In our screw airend, the female rotor's end face must run 0.06 mm from the casing. Your part sets that gap. It sits on the rotor's journal between the inner rings of a roller bearing and of a thrust bearing pair, and turns with them at 4170 rpm in hot oil.

- Journal: 25.015 mm.
- The rings' faces bear from 26.2 to 34.2 mm across.
- Space between the rings: 3 mm nominal. The exact figure is measured on each airend before the thrust pair goes on.
- The thrust pair is fixed in the casing, and the roller bearing's inner ring rests on the rotor's shoulder. A thicker part therefore opens the gap by the same amount.
- A locknut clamps the stack. It must outdo the gas thrust, at most 11.5 bar on 6430 mm² of end face, or 7.4 kN.

We build 800 airends a year, with one of these in each.

A gap of 0.06 mm is the sum of rotor, casing and bearing lengths, and machining cannot hold all of those closely enough. So one simple piece takes up the difference: a ring, ground to the thickness that the measurement asks for.

It is turned from C45 steel, 3 mm thick nominally. Both faces are ground, which also makes them parallel; a wedge would tilt the bearing rings on the journal.

The bore is 25.2 mm. With 0.185 mm of play it slides over the journal by hand, so it can be tried, taken off and ground again. The outside is 34 mm, just within the rings' faces, so it supports them fully and stays away from the rollers and balls.

At a clamp of 7.4 kN the contact faces bear 7400 / 369 = 20 MPa, which plain steel takes without hardening.

CAD program (build123d, mm):

```python
"""Female shim."""

import math
from build123d import *

RIGHT = (1, 0, 0)
FRONT = (0, 1, 0)
UP = (0, 0, 1)
CENTRE = (0, 0)
FEMALE_BEARING = (25, 62)
FEMALE_COLLAR = 32
SHIM = 3


def across(axis, at=0):
    """The sketch plane at that height, and the way in which heights rise."""
    if isinstance(axis, Plane):
        return axis.offset(at), axis.z_dir
    plane, way = {"x": (Plane.YZ, RIGHT), "y": (Plane.XZ, FRONT), "z": (Plane.XY, UP)}[axis]
    return Plane(origin=Vector(way) * at, x_dir=plane.x_dir, z_dir=plane.z_dir), Vector(way)


def rounded_path(points, radii, close=False):
    """Straight lines through the points, with a tangent arc at each corner that has a radius. A negative one is a chamfer."""
    points, stations = [Vector(p) for p in points], []
    for k, (corner, radius) in enumerate(zip(points, radii)):
        if not radius or not close and k in (0, len(points) - 1):
            stations.append((corner,))
            continue
        back, on = (points[k - 1] - corner).normalized(), (points[(k + 1) % len(points)] - corner).normalized()
        if radius < 0:
            stations += [(corner - back * radius,), (corner - on * radius,)]
            continue
        half = math.radians(back.get_angle(on)) / 2
        crown = corner + (back + on).normalized() * (radius / math.sin(half) - radius)
        stations.append((corner + back * (radius / math.tan(half)), crown, corner + on * (radius / math.tan(half))))
    edges = []
    for k, here in enumerate(stations):
        if len(here) == 3:
            edges.append(Edge.make_three_point_arc(*here))
        there = stations[(k + 1) % len(stations)]
        if (close or k + 1 < len(stations)) and (there[0] - here[-1]).length > 1e-6:
            edges.append(Edge.make_line(here[-1], there[0]))
    return Wire(edges)


def outline_face(outline):
    """A face from corners (u, v) or (u, v, radius)."""
    return Face(rounded_path([p[:2] for p in outline], [p[2] if len(p) > 2 else 0 for p in outline], close=True))


def rect(u0, u1, v0, v1, radius=0):
    return [(u0, v0, radius), (u1, v0, radius), (u1, v1, radius), (u0, v1, radius)]


def turned(profile, axis="z", centre=CENTRE, mode=Mode.ADD):
    """A profile of (radius, height) or (radius, height, fillet), revolved."""
    plane, way = across(axis)
    origin = plane.from_local_coords(centre)
    half = Plane(origin=origin, x_dir=plane.x_dir, z_dir=plane.x_dir.cross(way))
    revolve(half * outline_face(profile), Axis(origin, way), mode=mode)


outside = FEMALE_COLLAR + 2
inside = FEMALE_BEARING[0] + 0.2
length = SHIM
edge = 0

with BuildPart() as piece:
    turned(rect(inside / 2, outside / 2, 0, length, -edge))

result = piece.part
```
